A 0.5 kg rover rests its front on a loose 12 mm ball, and this part holds that ball under the nose. Take the floor under the axle as datum, x forward, in mm: the ball's centre is at x 73, z 6, on the centreline, and the nose's flat underside is at z 21.2, ending in a round tip at x 82.5. An M3 insert in the nose sits at x 51. Two M3 lock nuts at x 35.7, 7.5 to each side, show round collars 5.2 across that stand 1.3 below that face, with their screws running on downward; the nuts must not drop out.

The ball must turn freely in every direction, press in by hand and stay in when the rover is lifted. It carries up to 47 N downward, and door sills hit the holder from the front, or from behind in reverse, with 20 N at z 7.4. Dry indoor floors; 20 pieces a year.

Carrying the ball and retaining it are separate jobs, so they get separate features. Stiff cup sides and a solid seat, with 0.2 mm of play round the ball, take the 47 N. Two fingers, fore and aft, only keep the ball captive.

Each finger is 4 wide, 1.7 thick at its root and about 14 long. Pressing the ball in bends it 0.35 mm, a strain of 1.5 × 1.7 × 0.35/14² = 0.5%, which PLA takes. Their outer faces lie about 0.2 mm behind the sides, so a sill 6 mm high or more strikes the sides first. The 12.4 mm neck then sees about 2 MPa and the plate above it about 15.

A 2.1 mm plate covers the nose's underside and shuts the lock nuts in. Holes of 5.4 mm fit over their collars and locate it, and one M3 screw holds it. It prints plate down with the cup opening upward, in 0.15 mm layers that leave the ball's seat smooth.

The model, in CadQuery:

```python
"""Ball holder. A tie plate under the nose, with the slit cup: its stiff sides carry the ball, and two long fingers keep it in."""

import cadquery as cq

BALL_X, BALL_D = 73, 12
M3_HOLE = 3.4
M3_COLLAR_D = 5.2
PILOT_PLAY = 0.2  # on the diameter of what locates a printed piece
SERVO_L = 41.3
SERVO_AXIS = 10.3  # from the nearer end of the case
SERVO_MID = SERVO_L / 2 - SERVO_AXIS
SERVO_BAY = 42.2
NOSE_HALF, SLOT_HALF = 11.5, 3.5
POST_REAR = SERVO_MID + SERVO_BAY / 2
POST_FRONT = 40
POST_SCREWS = [((POST_REAR + POST_FRONT) / 2, side * (NOSE_HALF + SLOT_HALF) / 2) for side in (-1, 1)]
NOSE_Z = 21.2
NOSE_SCREW_X = 51
NOSE_TIP = 82.5
PLATE_T = 2.1
TAB_REAR, TAB_FRONT, TAB_HALF = 48, 63.5, 18
CUP_D, CUP_Z, CUP_RIM_Z, CUP_NECK_D = 16, 7.4, 3.5, 12.4
CUP_PLAY = 0.2
CUP_CORE = 7.2  # width of the solid seat between the two fingers
FINGER_W, FINGER_T, FINGER_GAP, FINGER_TOP = 4, 1.7, 0.8, 17.6  # each springs 0.35 over 14 of length, a strain of 0.5%
FINGER_REACH = 7.3  # from the ball's centre: the fingers lie back between the cup's stiff sides, which meet a sill first
CUP_SLIT, CUP_SLIT_TOP = 1, 11.5


def post(d, z0, z1, places=((0, 0),)):
    """Upright cylinders."""
    return cq.Workplane("XY", origin=(0, 0, z0)).pushPoints(places).circle(d / 2).extrude(z1 - z0)


def seat(places, d, depth):
    """A round hole with a chamfered mouth, cut to the given depth below each of the places; here it goes right through the plate."""
    return places.cskHole(d, d + 0.6, 90, depth)


def prow(z):
    """The round outline of the nose's tip, at height z."""
    outline = cq.Sketch().rect(2 * NOSE_HALF, 2 * NOSE_HALF).vertices().fillet(NOSE_HALF - 0.3)
    return cq.Workplane("XY", origin=(NOSE_TIP - NOSE_HALF, 0, z)).placeSketch(outline)


under, front = NOSE_Z - PLATE_T, NOSE_TIP - NOSE_HALF

plate = (
    cq.Workplane("XY", origin=(0, 0, under))
    .center((POST_REAR + front) / 2, 0)
    .rect(front - POST_REAR, 2 * NOSE_HALF)
    .extrude(PLATE_T)
)
tabs = (
    cq.Workplane("XY", origin=(0, 0, under))
    .center((TAB_REAR + TAB_FRONT) / 2, 0)
    .rect(TAB_FRONT - TAB_REAR, 2 * TAB_HALF)
    .extrude(PLATE_T)
)
holder = plate.union(tabs).union(prow(under).extrude(PLATE_T))

holder = (
    holder.union(cq.Workplane("XY", origin=(BALL_X, 0, CUP_Z)).sphere(CUP_D / 2))
    .union(post(CUP_NECK_D, CUP_Z, under, [(BALL_X, 0)]))
    .cut(post(CUP_D, CUP_Z - CUP_D, CUP_RIM_Z, [(BALL_X, 0)]))
    .cut(cq.Workplane("XY", origin=(BALL_X, 0, BALL_D / 2)).sphere(BALL_D / 2 + CUP_PLAY))
)

# the ball passes the sides freely
rim = cq.Workplane("XY", origin=(BALL_X, 0, CUP_RIM_Z))
passage = (
    rim.circle(BALL_D / 2 + CUP_PLAY - 0.05)
    .extrude(BALL_D / 2 - CUP_RIM_Z)
    .cut(rim.rect(CUP_D, FINGER_W).extrude(BALL_D / 2 - CUP_RIM_Z))
)
holder = holder.cut(passage)

# room behind the fingers
room = (
    cq.Workplane("XZ", origin=(BALL_X, 0, CUP_Z))
    .circle(CUP_D / 2 - FINGER_T)
    .extrude(FINGER_W / 2, both=True)
    .union(
        cq.Workplane("XY", origin=(BALL_X, 0, CUP_Z))
        .rect(CUP_NECK_D - 2 * FINGER_T, FINGER_W)
        .extrude(FINGER_TOP - CUP_Z)
    )
    .cut(cq.Workplane("XY", origin=(BALL_X, 0, CUP_Z)).box(CUP_CORE, 2 * FINGER_W, 2 * FINGER_TOP))
)
holder = holder.cut(room)

# their outer faces lie back
ball_side = cq.Workplane("XZ", origin=(BALL_X, 0, BALL_D / 2))
fingers = (
    ball_side.moveTo(-FINGER_REACH, BALL_D)
    .lineTo(-FINGER_REACH, 0)
    .threePointArc((0, -FINGER_REACH), (FINGER_REACH, 0))
    .lineTo(FINGER_REACH, BALL_D)
    .close()
    .extrude(FINGER_W, both=True)
)
holder = holder.cut(
    ball_side.rect(2 * CUP_D, BALL_D).extrude((FINGER_W + FINGER_GAP) / 2, both=True).cut(fingers)
)

# gaps beside them
holder = holder.cut(
    cq.Workplane("XY", origin=(BALL_X, 0, 0))
    .rarray(CUP_CORE + CUP_D / 2, FINGER_W + FINGER_GAP, 2, 2)
    .rect(CUP_D / 2, FINGER_GAP)
    .extrude(FINGER_TOP)
)
holder = holder.cut(
    cq.Workplane("XY", origin=(BALL_X, 0, 0))
    .rarray(1, CUP_CORE + CUP_D / 2, 1, 2)
    .rect(CUP_SLIT, CUP_D / 2)
    .extrude(CUP_SLIT_TOP)
)

holder = holder.cut(post(M3_HOLE, under, NOSE_Z, [(NOSE_SCREW_X, 0)]))
# the lock nuts' collars locate the plate
top = holder.copyWorkplane(cq.Workplane("XY", origin=(0, 0, NOSE_Z)))
holder = seat(top.pushPoints(POST_SCREWS), M3_COLLAR_D + PILOT_PLAY, PLATE_T)

result = holder
```
